A dark trim piece on the outside of a robot figure's right forearm. The forearm is two ABS halves cemented together, and their seam runs down the outside; the trim should cover it near the wrist.

Measure outward from the body's mid-plane, and down from the shoulder axis. The seam lies in the upright plane through that axis.
- The forearm's outer surface lies 57.5 out at 26 down, 59.3 at 34, 60.0 at 41 and 59.3 at 47.6. It is an oval barrel, about 20 mm fore and aft.
- The front half has a notch through its 2 mm wall, 5.1 high and centred 39.2 down. It reaches from the seam 2.8 forward.
- The fist below the wrist (47.5 down) reaches 57 out.
- Nothing may stand further out than 70.
- It is handled by children and never removed. Quantity: 100,000 a year.

The guard has to follow a curved surface and find its place without a jig. I make it in ABS, moulded, and cement it to the ABS arm. Its back copies the forearm with 0.04 mm left for the cement.

A strip 4.6 wide and 20 long, tapered at the top, runs down the forearm. It stands 1.4 proud and reaches up to 0.9 mm past the seam, so the joint is hidden there. Its tip passes the wrist by 1.9 and stays outside the fist. A cross-bar, 14 x 4.4, widens the area for cement.

A tab of 2.7 x 5 on the back drops into the notch. It sits wholly in the front half, so the back half can't push the guard out of place.

In the middle a small square plate, 7.4 a side, leans 6 degrees and has a dish 0.5 deep. Its outermost edge is 62.6 out, well inside the limit. The plate's sides slope by 8 degrees, so they keep some draft in spite of the lean.

The model, in build123d:

```python
"""Right wrist guard."""

import math
from functools import cache
from build123d import *

DRAFT = 1
SKIN_DRAFT = 2
FIT = 0.1
ARM_TOP, ARM_SPLAY = (39.5, 0, 3), 15  # the limb hangs outward; its rows run down from its top
FOREARM = ((-60, -4, 2.5, -5, 5, 2.6, 2.6), (-54, -7.3, 6, -7.8, 8.4, 2.6, 2.6), (-48, -8.6, 8.4, -9.4, 10, 2.7, 2.7),
           (-41, -9, 9.5, -10.5, 11, 2.8, 2.8), (-33, -9.2, 9.8, -10.8, 11.4, 2.8, 2.8), (-28.6, -9.2, 9.2, -10.2, 10.8, 2.7, 2.7),
           (-26, -7.4, 8.3, -8.4, 9.2, 2.5, 2.5), (-25, -4.6, 5.6, -5.2, 5.6, 2.3, 2.3))
FIST_X = 51
GUARD_Y, GUARD_Z, GUARD_T, GUARD_PLATE, GUARD_X, GUARD_LEAN = -1.4, -39.2, 1.4, 8, 62.2, 6
GUARD_TANG, GUARD_WING = (-29.4, -49.4, 4.6), (14, 4.4)
FRONT, REAR = -1, 1


def tan(degrees):
    return math.tan(math.radians(degrees))


def even(rows, count, curved=True):
    """Rows at even steps, on curves that pass through the given ones and never overshoot them."""
    steps = [math.hypot(b[0] - a[0], max(abs(v - u) for u, v in zip(a[1:5], b[1:5]))) for a, b in zip(rows, rows[1:])]
    rates = [[(v - u) / h for u, v in zip(a, b)] for a, b, h in zip(rows, rows[1:], steps)]
    slopes = [rates[0], *([2 * p * q / (p + q) if p * q > 0 else 0 for p, q in zip(a, b)] for a, b in zip(rates, rates[1:])), rates[-1]]
    out = []
    for i in range(count):
        s, k = i * sum(steps) / (count - 1), 0
        while k < len(steps) - 1 and s > steps[k]:
            s, k = s - steps[k], k + 1
        t, h = s / steps[k], steps[k]
        ways = (slopes[k], slopes[k + 1]) if curved else (rates[k], rates[k])
        out.append([(1 + 2 * t) * (1 - t) ** 2 * a + t * (1 - t) ** 2 * h * p + t * t * (3 - 2 * t) * b + t * t * (t - 1) * h * q for a, b, p, q in zip(rows[k], rows[k + 1], *ways)])
    return out


def inset(rows, wall, curved=True):
    """The rows of the surface that lies one wall further in (further out, if the wall is negative)."""
    fine, out = even(rows, 240, curved), []
    for row in fine:
        if wall > 0 and not fine[0][0] + wall <= row[0] <= fine[-1][0] - wall:
            continue
        near = [(r, math.copysign(math.sqrt(wall**2 - (r[0] - row[0]) ** 2), wall)) for r in fine if abs(r[0] - row[0]) <= abs(wall)]
        least = min if wall > 0 else max
        out.append([row[0], *(way * least(way * r[i] - reach for r, reach in near) for i, way in ((1, -1), (2, 1), (3, -1), (4, 1))), *row[5:]])
    return out


def half_section(row, side):
    z, x0, x1 = row[:3]
    depth, n = (row[3], row[5]) if side == FRONT else (row[4], row[6])
    middle, half, full = (x0 + x1) / 2, (x1 - x0) / 2, (8 * 2 ** (-1 / n) - 4) / 3
    lean = min(tan(SKIN_DRAFT) * abs(depth) * full, half / 4)
    poles = [(half, 0), (half - lean, full * depth), (full * (half - lean), depth)]
    poles += [(-x, y) for x, y in reversed(poles)]
    return Edge.make_bspline([(middle + x, y, z) for x, y in poles], [0, 0, 0, 0, 1, 1, 2, 2, 2, 2], 3)


@cache
def body(rows, side=0, wall=0, ruled=False, count=28):
    """A solid through the rows: whole, or only its FRONT or REAR half; with a wall, the room inside it."""
    if not ruled:
        rows = even(inset(rows, wall) if wall else rows, count, curved=not wall)
    elif wall:
        rows = [(r[0], r[1] + wall, r[2] - wall, r[3] + wall, r[4] - wall, *r[5:]) for r in rows]
    if not side:
        return Solid.make_loft([Wire([half_section(r, FRONT), half_section(r, REAR)]) for r in rows], ruled)
    curves = [half_section(r, side) for r in rows]
    skin = Shell.make_loft([Wire([c]) for c in curves], ruled)
    chords = [Edge.make_line(c @ 0, c @ 1) for c in (curves[0], curves[-1])]
    rims = [e for e in skin.edges() if abs((e @ 0.5).Y) < 1e-4]
    caps = [Face(Wire([curve, chord])) for curve, chord in zip((curves[0], curves[-1]), chords)]
    return Solid(Shell([*skin.faces(), *caps, Face(Wire(rims + chords))])).fix()


X = Vector(1, 0, 0)
Y = Vector(0, 1, 0)
SIDEWAYS = Plane.YZ  # sketches in y and z; extrudes toward +x


def blade(start, way, across, w, h, length, draft=DRAFT):
    """A rib or window, w along across and h square to it at its start, widening by the draft."""
    plane, grow = Plane(start, x_dir=across, z_dir=way), 2 * length * tan(draft)
    if not draft:
        return Solid.extrude(Face.make_rect(w, h, plane), plane.z_dir * length)
    near, far = Face.make_rect(w, h, plane), Face.make_rect(w + grow, h + grow, plane.offset(length))
    corners = [[f.outer_wire().edges()[k] @ 0 for k in range(4)] for f in (near, far)]
    sides = [Face(Wire.make_polygon([corners[0][k - 1], corners[0][k], corners[1][k], corners[1][k - 1]])) for k in range(4)]
    return Solid(Shell([near, far, *sides])).fix()


def ball(radius):
    """A sphere whose poles lie on the y axis and whose seam runs on the -z side."""
    return Solid.make_sphere(radius, Plane((0, 0, 0), x_dir=(0, 0, -1), z_dir=(0, 1, 0)))


LIMB = Location(ARM_TOP, (0, -ARM_SPLAY, 0))


def forearm(side, wall=0):
    return LIMB * body(FOREARM, side, wall, count=18)


def guard_tab(play=0):
    """The guard's tab, which lies in a notch of the arm's front half."""
    return blade((GUARD_X - 1.4, GUARD_Y + play, GUARD_Z), -X, Y, -2 * GUARD_Y - FIT + 4 * play, 5 + 2 * play, 3.4 + 20 * play, 0)


GUARD_FACE = Plane((GUARD_X, GUARD_Y, GUARD_Z), x_dir=Y, z_dir=Vector(1, 0, tan(GUARD_LEAN)))


def make_left_wrist_guard():
    top, bottom, wide = GUARD_TANG
    with BuildPart() as guard:
        with BuildSketch(SIDEWAYS.offset(FIST_X + 3)):
            with Locations((GUARD_Y, 0)):
                Polygon((-wide / 2, bottom), (wide / 2, bottom), (wide / 2, GUARD_Z), (wide / 2 - 0.8, top), (0.8 - wide / 2, top), (-wide / 2, GUARD_Z), align=None)
            with Locations((GUARD_Y, GUARD_Z)):
                Rectangle(*GUARD_WING)
        extrude(amount=12)
        add(forearm(0, -GUARD_T), mode=Mode.INTERSECT)
        with BuildSketch(GUARD_FACE):
            RectangleRounded(GUARD_PLATE - 0.6, GUARD_PLATE - 0.6, 0.8)
        extrude(amount=-5, taper=-8)
        add(forearm(0, -0.04), mode=Mode.SUBTRACT)
        add(GUARD_FACE * Pos(0, 0, 9) * Rot(0, 180, 0) * ball(9.5), mode=Mode.SUBTRACT)  # the dished face
        add(guard_tab())
    return guard.part


shape = make_left_wrist_guard()

with BuildPart() as piece:
    add(shape.mirror(Plane.YZ))

result = piece.part
```
